- Carries the axle of a 200 mm drive wheel on the side plate of a mobile robot, so that the gearbox behind the plate bears no wheel load.
- Datum: the plate's outer face and the axle's axis. Distances count outward.
- Plate: 8 mm thick, bore 64.3 mm, four holes for M8 on a 100 mm circle. The screws go on into the gearbox flange behind, whose recess is 64.1 mm wide.
- Bearings: two 6204 (20 × 47 × 14), from −10 to 4 and from 36 to 50 mm.
- Shaft seal 47 × 7 mm, from 52 to 59.
- Wheel hub: its flat face turns at 62 mm.
- Load: 1,000 N at the wheel's middle, 70 mm out; 2,000 N over a sill.
- Wet, with disinfectant.
- Yearly need: 600.

Everything here is round about one axis, so the housing is turned from a 6061-T6 billet and anodised against the wet.

A 64 mm spigot, 10 mm long, passes the 8 mm plate and enters the gearbox by 2 mm. One diameter thus centres housing and gearbox on each other. The 118 mm flange is 10 mm thick and has four 9 mm holes; the same M8 screws clamp housing, plate and gearbox.

Both bearing seats are bored to a snug 47 K7. Between them a 41 mm bore leaves a ledge from 4 to 36 mm, against which both outer rings rest. The outer seat runs on to the end at 60 mm and takes the seal too, 2 mm short of the hub.

The wheel overhangs, so at 2,000 N the outer bearing carries 2,000 × 73 / 46 = 3.2 kN, about half its static rating. The 62 mm neck sees only 105,000 / 18,900 = 5.5 MPa at the flange.

CAD program (build123d, mm):

```python
"""Bearing housing."""

import math
from build123d import *

CLEAR = {3: 3.4, 4: 4.5, 5: 5.5, 6: 6.6, 8: 9}  # ISO 273 clearance holes
DRIVE_PCD = 100
SPIGOT_D = 64
FLANGE_T = 10
BEARING_SEAT = 46.99
HOUSING = [(BEARING_SEAT, -10, 0.5), (SPIGOT_D, -10, 1), (SPIGOT_D, 0), (118, 0, 0.5), (118, FLANGE_T, 0.5), (62, FLANGE_T), (62, 60, 1),
           (BEARING_SEAT, 60, 1), (BEARING_SEAT, 36), (41, 36), (41, 4), (BEARING_SEAT, 4)]


def polar(radius, degrees):
    return radius * math.cos(math.radians(degrees)), radius * math.sin(math.radians(degrees))


def chamfered(profile):
    """The (r, z) corners of a turned outline given as (diameter, z) or (diameter, z, chamfer)."""
    points, out = [Vector(p[0] / 2, p[1]) for p in profile], []
    for k, (point, given) in enumerate(zip(points, profile)):
        near = (points[k - 1], points[(k + 1) % len(points)])
        out += [point + (other - point).normalized() * given[2] for other in near] if len(given) > 2 else [point]
    return [(round(p.X, 4), round(p.Y, 4)) for p in out]


def half_section(profile):
    return Face(Wire.make_polygon([(r, 0, z) for r, z in chamfered(profile)]))


DRIVE_HOLES = [polar(DRIVE_PCD / 2, a) for a in (45, 135, 225, 315)]

with BuildPart() as housing:
    revolve(half_section(HOUSING), Axis.Z)
    with Locations(*DRIVE_HOLES):
        Hole(CLEAR[8] / 2)

result = housing.part
```
